On the roof of a small quadcopter sits an infrared obstacle sensor. Please design its cover, 200,000 a year.

Measure in mm from the middle of the module's underside, z up. A floor plate of 23.4 × 33.6 closes the cover from below, up to z = 1.2. On it lies a 22.6 × 31 board, top at z = 2.0, which the cover must hold down. Ground copper covers its top round the receiver. Two 1.4 mm tapping screws come up through the plate and board at (6.8, −10) and (−6.8, 10), and reach z = 4.8.

Four 3 mm LEDs shine outward along ±x and ±y at z = 3.95, with their tips 11.65 and 16.75 from the centre. The receiver looks straight up from the centre: its lens is 4.4 in diameter with its top at z = 9.4, and its case and leads lie within x ±2.8, y −5.1 to 2.3. It must get no light from the LEDs inside the module.

The receiver listens for faint echoes, so light leaking inside the cover is the main risk. A rectangular tube with 1 mm walls hangs from the roof round the receiver and ends at z = 1.9, which is 0.1 mm below the board's top. The bosses that clamp the board end at z = 2.0; if the tube ended there too, one moulded only 0.05 mm short would leave a slit for the light. From z = 1.9 such a tube still reaches 0.05 mm past the bosses. The screws press it on the board, and the receiver sees only through a 5 mm window, in which its lens stands.

I mould the cover in ABS with 1 mm walls, coloured dark with carbon black, since many dark dyes let infrared through. It measures 25.6 × 35.8 mm outside, which leaves room for the floor plate inside. Each LED has a 3.1 mm opening that widens to 3.9 mm outside, so the wall does not clip its beam. These openings lie across the mould's direction and need four slides.

Four bosses at (±6.8, ±10) end at z = 2.0 and, with the tube, clamp the board on the floor plate. Two of them take the screws, which go in 4.8 − 2.0 = 2.8 mm, point included; a diagonal pair is enough for so light a cover. The roof is a shallow dome with two humps. Near the front their outer flanks thin to about 0.55 mm for a few millimetres, which ABS still fills from the thicker walls beside them.

CAD program (CadQuery, mm):

```python
"""Obstacle cover. The front is toward -y, the left side toward +x."""

import math
import cadquery as cq

WALL, THIN = 1.2, 1.0  # of the floor plate; of this cover
DRAFT, SLIGHT = 1.0, 0.6  # degrees, of the walls; of bosses and tube
SMALL_PILOT = 1.1
SMALL_BOSS = 3.2
SENSOR_SIZE = (25.6, 35.8)
SENSOR_TOP = 8.5
SENSOR_DOME = 100
SENSOR_EYE, SENSOR_EYE_Z, SENSOR_WINDOW, SENSOR_BLEND = 3.9, 3.95, 5, 0.6
RIDGE_X, RIDGE = 8.4, [(-17.8, 3.9, 10.5), (-10, 3.5, 10.4), (-2, 2.8, 9.9), (6, 1.9, 8.9), (13, 1, 7)]  # y, half width, top
RIDGE_FOOT, RIDGE_LEAN, RIDGE_PANEL = (-16.9, 6.6), 42, (0.7, 0.25)  # the raked front, and its raised panel's margin and height
SENSOR_POST = (6.8, 10)
BAFFLE = (3.3, -5.7, 3)  # the tube round the receiver: half width and ends of its inside
BAFFLE_PRESS = 0.1  # how far the tube reaches past the bosses
SMALL_BOARD_T = 0.8


def slope(degrees):
    return math.tan(math.radians(degrees))


SENSOR_POSTS = [(x * SENSOR_POST[0], y * SENSOR_POST[1]) for y in (1, -1) for x in (1, -1)]
SENSOR_DECK = WALL + SMALL_BOARD_T  # the top of the obstacle board


def prism(wide, long, r, z0, z1, draft, inset=0.0, at=(0, 0)):
    """A rounded rectangle, moved inward by inset at z0, drawn out to z1 and narrowing by the draft."""
    end = inset + (z1 - z0) * slope(draft)
    base, top = (
        cq.Sketch().rect(wide - 2 * i, long - 2 * i).vertices().fillet(r - i)
        for i in (inset, end)
    )
    return (
        cq.Workplane("XY", origin=(*at, z0))
        .placeSketch(base, top.moved(cq.Location(cq.Vector(0, 0, z1 - z0))))
        .loft(ruled=True)
    )


def at_posts(shape):
    """The same round piece at each of the four posts."""
    return cq.Workplane("XY").pushPoints(SENSOR_POSTS).eachpoint(lambda loc: shape.moved(loc))


def ridge(depth, front):
    """The left one of the two humps, depth inside its skin; its raked front is moved out by front."""
    sections = []
    for y, half, top in RIDGE:
        a, b, high = RIDGE_X - half - 0.9 + depth, RIDGE_X + half + 0.9 - depth, top - depth
        crown = 5 + (high - 5) * 4 / 3
        arch = cq.Edge.makeBezier([
            cq.Vector(a, y, 5),
            cq.Vector(RIDGE_X - (b - a) / 5, y, crown),
            cq.Vector(RIDGE_X + (b - a) / 5, y, crown),
            cq.Vector(b, y, 5),
        ])
        foot = cq.Edge.makeLine(cq.Vector(b, y, 5), cq.Vector(a, y, 5))
        sections.append(cq.Wire.assembleEdges([arch, foot]))
    rake = cq.Plane(origin=(0, *RIDGE_FOOT), xDir=(1, 0, 0), normal=(0, -1, slope(RIDGE_LEAN)))
    waste = cq.Workplane(rake).workplane(offset=front).rect(60, 60).extrude(30)
    return cq.Workplane(obj=cq.Solid.makeLoft(sections)).cut(waste)


def sensor_skin(depth):
    plan = (*SENSOR_SIZE, 1.4)
    humps = ridge(depth, -depth)
    if not depth:
        humps = humps.union(ridge(*RIDGE_PANEL))
    humps = humps.mirror("YZ", union=True).intersect(prism(*plan, -depth, 14, DRAFT, depth or SENSOR_BLEND))

    # The poles of the dome lie along y, clear of the cover
    middle = cq.Plane(origin=(0, 0, SENSOR_TOP - SENSOR_DOME), xDir=(0, 0, -1), normal=(0, -1, 0))
    dome = cq.Workplane(middle).sphere(SENSOR_DOME - depth)
    skin = prism(*plan, -depth, 14, DRAFT, depth).intersect(dome)
    if not depth:
        skin = skin.faces("%SPHERE").edges().fillet(SENSOR_BLEND)
    return skin.union(humps)


def sensor_eye(k, reach):
    """The opening of one emitter, with its countersink."""
    wall = SENSOR_SIZE[k % 2] / 2
    bore, mouth = SENSOR_EYE / 2 - 0.4, SENSOR_EYE / 2
    return (
        cq.Workplane("XZ", origin=(0, 0, SENSOR_EYE_Z))
        .polyline([
            (wall - THIN - 0.25, 0),
            (wall - THIN - 0.25, bore),
            (wall - 0.55, bore),
            (wall - 0.15, mouth),
            (wall + reach, mouth),
            (wall + reach, 0),
        ])
        .close()
        .revolve(360, (0, 0, 0), (1, 0, 0))
        .rotate((0, 0, 0), (0, 0, 1), 90 * k)
    )


# Drafted bosses, SMALL_BOSS across at the tip
boss_long = SENSOR_TOP + 3 - SENSOR_DECK
boss = cq.Solid.makeCone(
    SMALL_BOSS / 2, SMALL_BOSS / 2 + boss_long * slope(SLIGHT), boss_long, cq.Vector(0, 0, SENSOR_DECK)
)

# The tube that shuts the emitters' light out; the screws press it on the board's ground copper
tube = (2 * BAFFLE[0], BAFFLE[2] - BAFFLE[1], 0.6)
tube_at = (0, (BAFFLE[1] + BAFFLE[2]) / 2)
foot = SENSOR_DECK - BAFFLE_PRESS
baffle = prism(*tube, foot, SENSOR_TOP, -SLIGHT, -THIN, at=tube_at).cut(
    prism(*tube, foot, SENSOR_TOP, SLIGHT, at=tube_at)
)

room = sensor_skin(THIN).cut(at_posts(boss)).cut(baffle)

# A hole for a tapping screw, with its lead-in
pilot = (
    cq.Workplane("XZ")
    .polyline([
        (0, SENSOR_DECK),
        (SMALL_PILOT / 2 + 0.15, SENSOR_DECK),
        (SMALL_PILOT / 2, SENSOR_DECK + 0.15 / slope(40)),
        (SMALL_PILOT / 2, SENSOR_DECK + 4.6),
        (0, SENSOR_DECK + 4.6),
    ])
    .close()
    .revolve(360, (0, 0, 0), (0, 1, 0))
    .val()
)

cover = sensor_skin(0).cut(room).cut(at_posts(pilot))
for k in range(4):
    cover = cover.cut(sensor_eye(k, 1))
window = cq.Workplane("XY", origin=(0, 0, SENSOR_TOP - 2)).circle(SENSOR_WINDOW / 2).extrude(3)

result = cover.cut(window)
```
